- End insulation of a tube furnace, which also carries the ceramic guide that the work tube rests in.
- Place: each end of the shell has a space 80 mm deep and 420.2 mm across. Two discs fill it, with a soft blanket between them that is squeezed to 4 mm. All four discs are interchangeable.
- Datum: the furnace axis.
- Tube guide: 104 mm outside, as fired; it passes through both discs and is cemented into the outer one.
- Rods: six, 16 mm across, evenly spaced on a 140 mm circle, two of them level with the axis. In the outer disc each has a cemented ceramic sleeve 22 mm across.
- Three 6 mm steel pins on a 350 mm circle, one at the top, hold the discs in line.
- Load: up to 80 N downward from the guide.
- Heat: the chamber is at 1500 °C behind another 40 mm of board. Outside it is about 150 °C. Hot fibre conducts better: at twice the conductivity of the 80 mm behind them, those 40 mm take only a fifth of the fall, 270 °C, so the hotter disc sees about 1230 °C.
- 240 a year.

This disc has to insulate at about 1230 °C and still be firm enough to seat a ceramic tube. Rigid ceramic fibre board of the 1400 °C grade does both; the 1260 °C grade would be too near its limit and shrink. Blanket would let the guide sink.

The load is small: even on one disc, 80 N over 104 × 38 mm is 0.02 MPa.

Two 38 mm boards and the 4 mm of blanket make up the 80 mm. The blanket absorbs the boards' scatter in thickness, so the discs themselves need no facing.

Routing cuts the outline and all the holes from flat board in one clamping. The disc is 419.5 mm across and slides into the shell with 0.3 mm all round.

The guide's seat is 104.2 mm, and the soft board is eased by hand where a guide has fired large. Rod holes are 22.5 mm, which leaves 0.25 mm round the sleeves for cement. The pin holes are closer, at 6.2 mm, to keep both discs' rod holes in line.

The model, in FreeCAD:

```python
"""Backing disc, on z = 0. The furnace axis is z, and the furnace's top is toward +Y."""

import FreeCAD as App
import Part
from FreeCAD import Vector

TOP = 90
BACKING_T = 38
DISC_D = 419.5
PIN_HOLE = 6.2
PIN_R = 175
PINS = 3
ROD_CIRCLE_R = 70
RODS = 6
ROD_HOLE = 22.5
GUIDE_SEAT = 104.2  # as routed; the soft seats are eased to the fired guides, which are cemented in together on one mandrel


def axial(angle, r, along):
    """On a circle about z."""
    return App.Rotation(Vector(0, 0, 1), angle).multVec(Vector(r, 0, along))


def pins(along):
    return [axial(TOP + k * 360 / PINS, PIN_R, along) for k in range(PINS)]


disc = Part.makeCylinder(DISC_D / 2, BACKING_T)
holes = [Part.makeCylinder(GUIDE_SEAT / 2, BACKING_T)]
for k in range(RODS):
    holes.append(Part.makeCylinder(ROD_HOLE / 2, BACKING_T, axial(k * 360 / RODS, ROD_CIRCLE_R, 0)))
for p in pins(0):
    holes.append(Part.makeCylinder(PIN_HOLE / 2, BACKING_T, p))

result = disc.cut(holes)
Part.show(result)
```
